- Carries a camera head under its pan motor and turns with it.
- Datum: the pan axis and the motor's upper mounting face.
- Motor, below the face: 81 mm across, with a 39.95 mm pilot 2 mm high and four M4 threads on a 60 mm circle.
- A fixed disc, 177 mm across, lies 6 mm above the face.
- Two hangers for the head end 12 mm below the face. Each has three M4 threads in its top edge, 64 mm to the left or right of the axis, at -36, 0 and 36 mm fore and aft.
- Two electronics boxes hang at the same level, front and back, each by two M3 screws 70 mm from the axis and 24 mm apart.
- Load: 110 N hanging, 4.5 N m of torque.
- Outdoors; rain or dew may get in from above. 10 a year.

Everything here is centred on one axis, so I turn the drum from 6061 and mill the pockets and holes afterwards. It is 168 mm across, which keeps it under the disc, and 17 mm high.

A 5 mm web lies on the motor's face, with a 40 mm bore for the pilot. Its top clears the fixed disc by 1 mm, so the motor's screws are countersunk. Below the web an 86 mm well leaves 2.5 mm round the motor.

Outside the well the drum is a 4 mm floor at the level of the hangers and boxes. Four pockets, open at the top, take out the rest and give room for the hanger screws' heads. Four 4 mm ribs and the rim keep the floor stiff. Such pockets would hold water, so each has a 4.5 mm drain.

The part in build123d (millimetres):

```python
"""Pan drum. Z = 0 is its underside, 12 mm below the motor's mounting face; X runs fore and aft."""

from math import cos, radians, sin
from build123d import *

CLEAR = {2.5: 2.9, 3: 3.4, 4: 4.5, 5: 5.5}  # ISO 273 clearance holes
LEAD_IN = 0.5
PLATE_BORE = 40
MOUNT_PCR = 30
TUBE_Y = 58
PLATE_WEB = 5
DRUM_D = 168
DRUM_H = 17
DRUM_FLOOR = 4
DRUM_WELL = 86
HANGER_SCREW_Z = -6
HANGER_SCREWS = (-36, 0, 36)
PAN_BOX_X = 90
PAN_BOX_SCREWS = [(-12, 20), (12, 20)]
LOW = (Align.CENTER, Align.CENTER, Align.MIN)
CUT = Mode.SUBTRACT


def polar(radius, angle):
    return radius * cos(radians(angle)), radius * sin(radians(angle))


def circle_of(radius, count, first=0):
    return [polar(radius, first + 360 * k / count) for k in range(count)]


def holes(points, d, start, end, plane=Plane.XY, mode=CUT):
    """Round holes square to the plane, between two heights over it."""
    with Locations(plane.offset(min(start, end))), Locations(*points):
        Cylinder(d / 2, abs(end - start), align=LOW, mode=mode)


def countersinks(points, d, hole, face, inward, plane=Plane.XY):
    with Locations(plane.offset(face)), Locations(*points):
        Cone(d / 2, hole / 2, (d - hole) / 2, align=LOW, rotation=(0 if inward > 0 else 180, 0, 0), mode=CUT)


def lathe(outside, inside=None):
    """A body of revolution about Z; both profiles are (diameter, z) with z rising."""
    inside = inside or [(0, outside[0][1]), (0, outside[-1][1])]
    with BuildSketch(Plane.XZ) as half:
        Polygon(*[(d / 2, z) for d, z in outside + inside[::-1]], align=None)
    revolve(half.sketch, Axis.Z)


MOUNT_SCREWS = circle_of(MOUNT_PCR, 4, 45)


def sector_pockets(inner, outer, rib, turn, start, end):
    with BuildSketch(Plane.XY.offset(start)) as pockets:
        Circle(outer)
        Circle(inner, mode=CUT)
        for angle in (turn, turn + 90):
            Rectangle(3 * outer, rib, rotation=angle, mode=CUT)
        fillet(pockets.vertices(), 7)
    extrude(pockets.sketch, end - start, dir=(0, 0, 1), mode=CUT)


DRUM_PROFILE = ([(DRUM_D - 4, 0), (DRUM_D - 2, 1), (DRUM_D - 2, 9), (DRUM_D, 10), (DRUM_D, DRUM_H - LEAD_IN), (DRUM_D - 1, DRUM_H)],
                [(DRUM_WELL + 1, 0), (DRUM_WELL, LEAD_IN), (DRUM_WELL, DRUM_H - PLATE_WEB), (PLATE_BORE, DRUM_H - PLATE_WEB), (PLATE_BORE, DRUM_H)])
DRUM_HANGER_SCREWS = [(x, s * (TUBE_Y - HANGER_SCREW_Z)) for s in (-1, 1) for x in HANGER_SCREWS]

with BuildPart() as drum:
    lathe(*DRUM_PROFILE)
    sector_pockets(DRUM_WELL / 2 + 3, DRUM_D / 2 - 3.5, 4, 45, DRUM_FLOOR, DRUM_H)
    holes(MOUNT_SCREWS + DRUM_HANGER_SCREWS, CLEAR[4], 0, DRUM_H)
    countersinks(MOUNT_SCREWS, 9, CLEAR[4], DRUM_H, -1)
    holes(circle_of(52, 4, 15), CLEAR[4], 0, DRUM_FLOOR)  # a drain in each pocket
    holes([(s * (PAN_BOX_X - y), x) for s in (-1, 1) for x, y in PAN_BOX_SCREWS], 3, 0, DRUM_FLOOR)

result = drum.part
```
